- Holds one stereo camera of an indoor robot under a horizontal plate, looking outward.
- Datum: the point on the plate's underside straight above the camera's back face; x points outward.
- Plate: 4 mm thick, with two 4.5 mm holes at x = 13, 12 mm to each side, for M4 screws put in from above. Its round rim passes at x = 26, and at 25 where y is 22 to either side.
- Above the plate, a computer may cover everything inboard of x = -9.
- Camera: 90 g, 90 mm wide, 26 high, 30 deep. Its back has two M3 threads, 15 mm to each side, 116 mm below the plate.
- A hand may brush the camera with 10 N during service. It should give by less than 0.5 mm.
- Dry indoor air. 60 a year.

The camera hangs 116 mm below its plate and has to keep its aim, so this is a stiffness job. One strip of S235, 3 mm thick and 44 wide, is laser-cut, bent once and zinc-plated. As a cantilever it has 3EI/L³ = 40 N/mm, so 10 N moves the camera about 0.25 mm, or 0.35 mm with the foot's own bending.

The foot turns outward, over the camera. Turned inward, its screws could lie under the computer. It ends at x = 24, just inside the plate's rim.

Clinch nuts under the foot take the M4 screws, so nobody has to hold a nut above the camera. Their 5.4 mm seats are drilled after cutting. Two 3.4 mm holes take the camera's screws. The upright runs 12 mm past them, and the bend has an inner radius of 3 mm, one sheet thickness.

CAD program (CadQuery, mm):

```python
"""Camera bracket. It hangs under the plate; z points down, and the brief's datum lies at x = 244, z = 0."""

import cadquery as cq

CAMERA_Z = 234
MIDDLE_Z = 350
BRACKET_T = 3
BRACKET_W = 44
BRACKET_SCREW_Y = 12
CAMERA_SEAT = 244
CAMERA_SCREW_Y = 15
CAMERA_FOOT_R = 257
CAMERA_TOE = 268
CLEAR = {2: 2.4, 3: 3.4, 4: 4.5, 5: 5.5, 6: 6.6, 8: 9}
CLINCH_HOLE = {3: 4.2, 4: 5.4}

CAMERA_FOOT_HOLES = [(CAMERA_FOOT_R, s * BRACKET_SCREW_Y) for s in (-1, 1)]

back, drop = CAMERA_SEAT - BRACKET_T, MIDDLE_Z - CAMERA_Z

# Sheet bent on an inner radius of one thickness
bracket = (
    cq.Workplane("XZ")
    .polyline([
        (back, 0),
        (CAMERA_TOE, 0),
        (CAMERA_TOE, BRACKET_T),
        (CAMERA_SEAT, BRACKET_T),
        (CAMERA_SEAT, drop + 12),
        (back, drop + 12),
    ])
    .close()
    .extrude(BRACKET_W / 2, both=True)
)
bracket = bracket.edges(cq.selectors.NearestToPointSelector((CAMERA_SEAT, 0, BRACKET_T))).fillet(BRACKET_T)
bracket = bracket.edges("|Y and <X and <Z").fillet(2 * BRACKET_T)

# Clinch holes in the foot, camera screw holes in the upright
bracket = (
    bracket
    .copyWorkplane(cq.Workplane("XY", origin=(0, 0, BRACKET_T)))
    .pushPoints(CAMERA_FOOT_HOLES)
    .hole(CLINCH_HOLE[4], BRACKET_T)
    .copyWorkplane(cq.Workplane("YZ", origin=(CAMERA_SEAT, 0, drop)))
    .pushPoints([(s * CAMERA_SCREW_Y, 0) for s in (-1, 1)])
    .hole(CLEAR[3], BRACKET_T)
)

result = bracket
```
